A robot's forearm, built 3,000 times a year, is open on one side for its motors, and that opening must be closed against coolant splashes but reopen for service. From the wrist plate that ends it in front, the opening runs 332 mm back, 98 mm high, in a flat rim that has M4 threads 32, 148 and 320 mm behind the plate, 54.5 mm above and below the middle; a seal on the rim takes up 1 mm. Two lugs stand on the rim against the plate, 15 mm long and 12 mm high, and two feet of a gear case lie on it from 157 to 188 mm behind the plate, 11 mm high; lugs and feet reach 59 mm above and below the middle. Screw heads inside stand up to 16 mm out of the rim, while the plate stands 25 mm out of it, 128 mm high with 16 mm corner radii, and the outside should run on from it without a ledge.

The cover is a shallow lid, 24 mm high, so that with the 1 mm seal it ends level with the plate's 25 mm, and its edge has the same 16 mm radius. Inside, a 3 mm wall leaves about 2 mm at the tallest screw heads, where the roof rounds down to the side. The lid comes closest to the lugs, 0.7 mm from their outer corners, and the bosses round its middle screws pass the feet at 1.4 mm.

At this volume a mould pays, and PC-ABS gives a tough lid that is light to handle. Alkaline coolants, above all those with amines, can crack it where it is under stress, as it is below the screw heads. So samples clamped with M4 screws must stand a soak in the users' coolants before the mould is ordered; if they crack, the lid needs another plastic. The outside has 1.5° of draft and the inside 3°. The front end is left open and stops 0.2 mm short of the plate, where sealant closes it.

Six M4 screws sit in wells that reach down to a 3 mm floor just above the seal, so they press on the seal and don't bend the roof. The wells are open toward the lid's edges and need no slides. Their bosses blend into wall and roof with R1.5.

The model, in CadQuery:

```python
"""Forearm cover, drawn in the forearm's own frame: x points forward, z up.

The wrist plate begins at x = 686. Sizes named _W run from the arm's middle plane toward -y:
the rim lies at y = -101, and the lid stands out from it toward -y.
"""

import math
import cadquery as cq

DRAFT = 1.5
CLEARANCE = 4.5  # for M4 screws
SHUT_OFF = 3  # lean of the faces on which the halves of a mould shut
GASKET = 1
COVER_WALL = 3
FOREARM_END = 686
RIM_W = 101
SIDE_W = 126
SIDE_EDGE = 16
COVER_REAR = 341
COVER_SCREW_X, COVER_SCREW_Z = (366, 538, 654), 54.5


def forearm_cover_body(wall, draft=DRAFT):
    """An outline drawn up with draft, its far edge rounded."""
    rear, front = COVER_REAR, FOREARM_END + 40
    slope = (68 - 63) / (front - rear)
    inset = wall * math.hypot(1, slope)
    z_rear, z_front = 68 - slope * wall - inset, 63 + slope * wall - inset
    corners = [
        (rear + wall, -z_rear),
        (front - wall, -z_front),
        (front - wall, z_front),
        (rear + wall, z_rear),
        (rear + wall, -z_rear),
    ]
    outline = cq.Sketch().polygon(corners).vertices().fillet(22 - wall)
    return (
        cq.Workplane("XZ", origin=(0, -RIM_W - GASKET, 0))
        .placeSketch(outline)
        .extrude(SIDE_W - RIM_W - GASKET - wall, taper=draft)
        .faces("<Y")
        .edges()
        .fillet(SIDE_EDGE - wall)
    )


def forearm_cover_wells(wall):
    """The recesses for the screw heads, open toward the cover's edges; with a wall, the bosses round them."""
    grown = 0.6 + wall
    well = cq.Sketch().rect(34.5 + 2 * grown, 9 + 2 * grown).vertices().fillet(4 + grown)
    top = RIM_W + GASKET + COVER_WALL + SIDE_W - RIM_W
    return (
        cq.Workplane("ZX", origin=(0, -top, 0))
        .pushPoints([(COVER_SCREW_Z + 12.75, x) for x in COVER_SCREW_X])
        .placeSketch(well)
        .extrude(SIDE_W - RIM_W + wall, taper=DRAFT)
        .mirror("XY", union=True)
    )


def meets_boss(edge):
    """Whether an edge runs where a boss meets the wall or the roof, not up the boss's own side."""
    box = edge.BoundingBox()
    return (
        any(x - 8.3 < box.xmin and box.xmax < x + 8.3 for x in COVER_SCREW_X)
        and min(abs(box.zmin), abs(box.zmax)) > COVER_SCREW_Z - 8.3
        and box.center.y < -RIM_W - GASKET - 1
        and box.ylen < 15
    )


def forearm_cover_room():
    """The bosses blend into wall and roof with half the wall's thickness"""
    return (
        forearm_cover_body(COVER_WALL, SHUT_OFF)
        .cut(forearm_cover_wells(COVER_WALL))
        .edges()
        .filter(meets_boss)
        .fillet(COVER_WALL / 2)
    )


# what is cut off, so that the cover ends 0.2 short of the wrist plate
past_forearm = cq.Workplane("XY", origin=(FOREARM_END - 0.2, 0, 0)).box(
    60, 300, 200, centered=(False, True, True)
)

screw_holes = (
    cq.Workplane("XZ", origin=(0, -RIM_W, 0))
    .pushPoints([(x, s * COVER_SCREW_Z) for x in COVER_SCREW_X for s in (1, -1)])
    .circle(CLEARANCE / 2)
    .extrude(GASKET + COVER_WALL)
)

result = (
    forearm_cover_body(0)
    .cut(forearm_cover_room())
    .cut(forearm_cover_wells(0))
    .cut(past_forearm)
    .cut(screw_holes)
)
```
